The encoder board of a servo motor needs a base that fixes it to the rear bearing boss. Datum: the boss's end face, Z backward, angles in your own frame.

- Boss: 34.4 mm outside, 26 mm bore with a circlip 1.8 mm down; M2 threads at R15.3, 0/30/150/180/270°; a 2 mm hole, 2 mm deep, at R15.3, 120°.
- Board: 36 mm diameter, underside at Z 6.3; 2.4 mm screw holes at R14.5, 210/330°; 5.1 mm edge notches centred on R15.3 at 30/150/270°. Its cable plug is pushed in toward the axis at 90°.
- Steel screening cup: 39.4 mm inside, floor at Z 12.5, screw holes at R15.3, 30/150/270°; its edge ends at Z 1.7.

The cup must come off without disturbing the board's angle. Loose leads, 0.6 mm thick, run outside the cup, and the cover's bore there is 47 mm. A magnet holder 9 mm wide turns in the middle. About 80 °C; 20,000 a year.

Two things must never shift: the board's centre and its angle. A 25.95 mm spigot, 1.4 mm long, centres the base in the bearing bore and ends short of the circlip. A peg in the 120° hole sets the angle. Two screws of its own, at 0 and 180°, hold it down, so removing the cup's screws leaves the setting alone.

I mould it in PBT with 30 % glass, which keeps its size at 80 °C, in a simple mould parted at the underside. Posts and their holes are tapered to release; the two screw holes through the base, the spigot and the peg are straight, but at most 1.5 mm long.

Three hollow posts, 12.5 mm tall, carry the cup; long screws pass through them into the boss. The board fits between these posts and lies on two short ones, 6.3 mm high, with 1.75 mm pilots for thread-forming screws. A slim prop of the same height stands at 90°, under the connector, so that plugging in does not bend the board.

The base is 1.5 mm thick and 46.2 mm across, wide enough to keep the leads out of the cover's joint.

The model, in build123d:

```python
"""Encoder carrier. Centred in the bearing's bore, clocked by a peg and held by two screws of its own. The board lies on the short posts, the shield on the tall ones; the rim keeps the harness out of the cover's joint."""

import math
from build123d import *

BREAK = 0.3
SLIP = 0.05
CLEARANCE = {1.6: 1.8, 2: 2.3, 3: 3.4}
REAR_BEARING = (10, 26, 8)
CARRIER_D, CARRIER_T, CARRIER_BORE, CARRIER_SPIGOT_L = 46.2, 1.5, 23, 1.4
FEET = (0, 180)
PEG_D = 2
PEG_L = 1.5
PEG_ANGLE = 120
POST_R, POST_D, POSTS, POST_H = 15.3, 4.8, (30, 150, 270), 12.5
REST_R = 14.5
REST_H = 6.3
RESTS = (210, 330)
REST_PILOT = 1.75
PROP_R, PROP_D = 16, 2.4


def polar(radius, angle):
    return radius * math.cos(math.radians(angle)), radius * math.sin(math.radians(angle))


def outline(corners, plane=Plane.XY):
    """A polygon whose corners (x, y, radius) are rounded."""
    with BuildSketch() as sketch:
        with BuildLine():
            Polyline([corner[:2] for corner in corners], close=True)
        make_face()
        for x, y, radius in (corner for corner in corners if len(corner) > 2):
            fillet(sketch.vertices().sort_by_distance((x, y, 0))[0], radius)
    return plane * sketch.sketch_local


def half_section(corners):
    """Corners (r, z) or (r, z, radius) of a piece that is revolved about Z."""
    return outline(corners, Plane.XZ)


def on_circle(radius, angles, z=0, facing=1):
    """Places on a bolt circle; facing=-1 turns a piece over, so that it points to -Z."""
    return [Pos(*polar(radius, angle), z) * Rot(90 - 90 * facing, 0, 0) for angle in angles]


upright = (Align.CENTER, Align.CENTER, Align.MIN)
spigot = (REAR_BEARING[1] - SLIP) / 2
with BuildPart() as carrier:
    revolve(half_section([(CARRIER_BORE / 2, -CARRIER_SPIGOT_L), (spigot - BREAK, -CARRIER_SPIGOT_L), (spigot, BREAK - CARRIER_SPIGOT_L), (spigot, 0), (CARRIER_D / 2, 0),
                          (CARRIER_D / 2 - 0.05, CARRIER_T), (CARRIER_BORE / 2 + 0.1, CARRIER_T)]), Axis.Z)
    with Locations(on_circle(POST_R, POSTS)):
        Cone(POST_D / 2 + 0.12, POST_D / 2, POST_H, align=upright)
        Cone(CLEARANCE[2] / 2 + 0.12, CLEARANCE[2] / 2, POST_H, align=upright, mode=Mode.SUBTRACT)
    with Locations(on_circle(REST_R, RESTS)):
        Cone(POST_D / 2, POST_D / 2 - 0.1, REST_H, align=upright)
        Cone(REST_PILOT / 2 - 0.03, REST_PILOT / 2 + 0.03, REST_H, align=upright, mode=Mode.SUBTRACT)
    with Locations((0, PROP_R)):
        Cone(PROP_D / 2, PROP_D / 2 - 0.1, REST_H, align=upright)
    with Locations(on_circle(POST_R, FEET)):
        Hole(CLEARANCE[2] / 2)
    with Locations(on_circle(POST_R, [PEG_ANGLE], 0, -1)):
        Cylinder((PEG_D - SLIP) / 2, PEG_L, align=upright)
    chamfer(carrier.edges().group_by(Axis.Z)[0], BREAK)

result = carrier.part
```
